A motor pinion with 17 teeth of module 0.8 drives this wheel at 865 rpm, in grease, on a centre distance of 30 mm. The wheel sits on a steel seat 20.04 mm in diameter and 8 mm long, against a shoulder at z = 0, and hands up to 1.7 Nm to it; the motor pinion's teeth reach from z -1 to z 9, and the wheel can float 0.3 mm either way. On an axis 44 mm from the wheel's own, a nut 38 mm across turns at the same height and must not be touched; yearly need is 6,000.

With 30 mm between axes, the wheel gets 2 x 30 / 0.8 - 17 = 58 teeth. Its tips then lie 24 mm from the axis, 1 mm clear of the neighbouring nut.

A flat disc with straight teeth and a round bore has no undercuts, so it can be pressed from powder to shape, teeth included. At 6,000 a year that pays for the press tool and saves hobbing every wheel. Sintered steel is strong enough here: the tooth force is 1.7 / 0.0232 = 73 N, spread over 8 mm of width.

That width stays within the motor pinion's 10 mm of teeth even when the wheel floats, so the full face always works.

The bore is ground to 20 mm after hardening, 0.04 mm under the seat. The press fit has to carry 1.7 / 0.010 = 170 N around the joint, without a key. Between bore and tooth roots the disc is left solid.

The part in CadQuery (millimetres):

```python
"""Cluster wheel."""

from math import acos, cos, pi, radians, sin, tan
import cadquery as cq

M1 = 0.8
Z2 = 58
BACKLASH = 0.06
WHEEL_W = 8
WHEEL_BORE = 20


def gear_outline(module, teeth):
    """20 degree involute teeth, the first on +x."""
    pitch, angle = module * teeth / 2, radians(20)
    base, root, tip = pitch * cos(angle), pitch - 1.25 * module, pitch + module

    def flank(r, side, tooth):
        roll = acos(min(base / r, 1))
        half = (pi * module / 2 - BACKLASH) / (2 * pitch) + tan(angle) - angle - tan(roll) + roll
        a = 2 * pi * tooth / teeth + side * half
        return r * cos(a), r * sin(a)

    start = max(base, root)
    outline = cq.Workplane("XY").moveTo(*flank(root, -1, 0))
    for k in range(teeth):
        if k > 0:
            outline = outline.lineTo(*flank(root, -1, k))
        if root < base:
            outline = outline.lineTo(*flank(base, -1, k))
        outline = (
            outline.threePointArc(flank(pitch, -1, k), flank(tip, -1, k))
            .lineTo(*flank(tip, 1, k))
            .threePointArc(flank(pitch, 1, k), flank(start, 1, k))
        )
        if root < base:
            outline = outline.lineTo(*flank(root, 1, k))
    return outline.close()


wheel = (
    gear_outline(M1, Z2)
    .extrude(WHEEL_W)
    .faces(">Z")
    .workplane(origin=(0, 0, WHEEL_W))
    .hole(WHEEL_BORE)
)

result = wheel
```
